Behind a transport robot's rear cover, one panel holds the service controls, a fan and two sensors. From the floor at the robot's middle (x to the right as seen from the front, y aft, z up), it stands on a steel ledge whose top is at z 93, between an opening that ends at y 240 and the ledge's edge at y 276. The ledge has M5 nuts at x ±105 and ±186, y 261. The cover's inner face is at y 278. A tub of controls, 170 x 116 mm inside, opens aft round (0, 172) and joins the panel's front side. M18 sensors sit at (±160, 145). A 60 mm fan with screws on a 50 mm square sits at (-148, 208). Someone may pull a handle in the tub with 90 N. The robot works indoors; 100 panels a year.

Everything hangs on an upright face, but the only fixing is a level ledge, so the panel is an L: laser-cut and folded once from 3 mm aluminium 5052, then powder-coated black.

The face stands at y 275, 3 mm inside the cover. The foot runs 32 mm forward and stops 3 mm short of the ledge's opening. Its four screws are driven from above and lie clear of the bend.

A pull of 90 N acts 58 mm above the window's lower edge, which makes 5.2 Nm. There the window leaves 220 mm of the 390 mm width, and the stress is about 16 MPa, so no side flanges are needed.

The window matches the tub's inside, so the tub's walls butt against the back of the panel and are welded there. The fan blows through a 56 mm hole, and the sensors get holes of 18.3 mm. The top edge, at 250 mm, is 12 mm above the fan.

The model, in FreeCAD:

```python
"""Service panel."""

import math

import FreeCAD as App
import Part
from FreeCAD import Vector

HALF = 280
SLOT_TOP = 88
SKIN, PLATE = 2, 3
CLEAR = {3: 3.4, 4: 4.5, 5: 5.5, 6: 6.6, 8: 9}
SIDES = (1, -1)


def mirrored(*spots):
    """Each spot on the right, and its twin on the left."""
    return [(side * x, y) for x, y in spots for side in SIDES]


def corners(x, y, about=(0, 0)):
    return [(about[0] + i * x, about[1] + j * y) for j in SIDES for i in SIDES]


LEDGE_Z = SLOT_TOP + SKIN
LEDGE_TOP = LEDGE_Z + PLATE
SADDLE_T = 8
SONAR_THREAD = 18
PANEL_PLAY = 0.3
PANEL_Y, PANEL_HALF, PANEL_TOP, PANEL_FOOT, PANEL_BOLTS = HALF - 5, 195, 250, 32, mirrored((105, 261), (186, 261))
PANEL_WINDOW = (170, 116)
PANEL_WINDOW_Z = 172
SONARS_AT = mirrored((160, 145))
FAN_AT = (-148, 208)
FAN = 60
FAN_HOLES = corners(25, 25, FAN_AT)


def level(z):
    return App.Placement(Vector(0, 0, z), App.Rotation())


def across(y):
    return App.Placement(Vector(0, y, 0), App.Rotation(Vector(1, 0, 0), 90))


def folded_panel(t):
    """Folded sheet: a foot and an upright, with the bend's outside radius twice the thickness."""
    x = -PANEL_HALF
    back, bottom = PANEL_Y, LEDGE_TOP
    front = back - PANEL_FOOT
    bend_y, bend_z = back - 2 * t, bottom + 2 * t

    def on_bend(radius):
        d = radius * math.sqrt(0.5)
        return Vector(x, bend_y + d, bend_z - d)

    a = Vector(x, front, bottom)
    b = Vector(x, bend_y, bottom)
    c = Vector(x, back, bend_z)
    d = Vector(x, back, PANEL_TOP)
    e = Vector(x, back - t, PANEL_TOP)
    f = Vector(x, back - t, bend_z)
    g = Vector(x, bend_y, bottom + t)
    h = Vector(x, front, bottom + t)
    section = Part.Wire([
        Part.LineSegment(a, b).toShape(),
        Part.Arc(b, on_bend(2 * t), c).toShape(),
        Part.LineSegment(c, d).toShape(),
        Part.LineSegment(d, e).toShape(),
        Part.LineSegment(e, f).toShape(),
        Part.Arc(f, on_bend(t), g).toShape(),
        Part.LineSegment(g, h).toShape(),
        Part.LineSegment(h, a).toShape(),
    ])
    return Part.Face(section).extrude(Vector(2 * PANEL_HALF, 0, 0))


def holes(plane, spots, diameter, reach=SADDLE_T):
    """Round holes, reach to both sides of the plane."""
    return [
        Part.makeCylinder(diameter / 2, 2 * reach, Vector(x, y, -reach)).transformed(plane.toMatrix())
        for x, y in spots
    ]


def windows(plane, spots, width, height, radius=0, reach=SADDLE_T):
    """Square or round-cornered openings, reach to both sides of the plane."""
    cuts = []
    for x, y in spots:
        cut = Part.makeBox(width, height, 2 * reach, Vector(x - width / 2, y - height / 2, -reach))
        if radius:
            cut = cut.makeFillet(radius, [e for e in cut.Edges if e.BoundBox.ZLength > reach])
        cuts.append(cut.transformed(plane.toMatrix()))
    return cuts


face = across(PANEL_Y)
panel = folded_panel(PLATE)
cuts = holes(level(LEDGE_TOP), PANEL_BOLTS, CLEAR[5])
cuts += windows(face, [(0, PANEL_WINDOW_Z)], *PANEL_WINDOW, 2)
cuts += holes(face, SONARS_AT, SONAR_THREAD + PANEL_PLAY)
cuts += holes(face, [FAN_AT], FAN - 4)
cuts += holes(face, FAN_HOLES, CLEAR[4])

result = panel.cut(cuts)
Part.show(result)
```
